- A backing plate for the emergency stop button and the key switch on the outside of a mower. It sets them off from the painted wall and leaves room for lettering.
- Datum: the stop button's centre; x forward, z up. The key switch sits 50 mm above it.
- Both have 22 mm threaded necks and 30 mm collars, and are drawn tight by nuts behind the 3 mm wall.
- The flat wall is free for 54 mm behind the stop button, 80 mm ahead, 51 mm below and 97 mm above.
- Rain, mud, pressure washing, and keys that scratch.
- 150 a year.

Keys and gloves would soon wear paint off here, and the collars would crack it as they are tightened. The plate is therefore bare 304 stainless, 2 mm thick, laser-cut and left flat.

It measures 96 x 102 mm with 5 mm corners, and stays inside the free wall on every side. The stop button has 28 mm below it and the key switch 24 above, so both collars lie fully on the plate. To the sides there are 46 and 50 mm, which leaves more than 30 mm beyond the key switch's collar for lettering, and 19 and 23 mm beyond the stop button's yellow ring.

Two 22.4 mm holes pass the necks. The switches' own nuts clamp the plate, and two necks keep it from turning, so it needs no screws.

The background of an emergency stop button must be yellow (ISO 13850), which bare steel isn't. A yellow ring of laminated film, 54 mm outside and 33 inside, is therefore stuck on the degreased plate round the stop button's hole. It shows 7 mm all round the button's 40 mm head, and ends 1 mm inside the plate's lower edge and 8 mm short of the key switch's collar. It goes on before the button, whose head wouldn't pass through it, and stays 1.5 mm clear of the collar, which so bears on steel. Keys scratch the clear laminate before they reach the yellow; a worn ring is replaced with the button out.

The part in CadQuery (millimetres):

```python
"""Switch plate, drawn in the mower's coordinates: the stop button's centre lies at x = -535, z = 995, and the middle of the sheet at y = 0."""

import cadquery as cq

STOP_AT, KEY_AT = (-535, 995), (-535, 1045)

x0, x1 = STOP_AT[0] - 46, STOP_AT[0] + 50
z0, z1 = STOP_AT[1] - 28, KEY_AT[1] + 24

plate = (
    cq.Workplane("XZ")
    .moveTo((x0 + x1) / 2, (z0 + z1) / 2)
    .rect(x1 - x0, z1 - z0)
    .extrude(1, both=True)
    .edges("|Y")
    .fillet(5)
)

holes = cq.Workplane("XZ").pushPoints([STOP_AT, KEY_AT]).circle(22.4 / 2).extrude(60, both=True)
plate = plate.cut(holes)  # a yellow ring of film, 54 outside and 33 inside, is stuck on round the stop button's hole, on the face at y = -1

result = plate
```
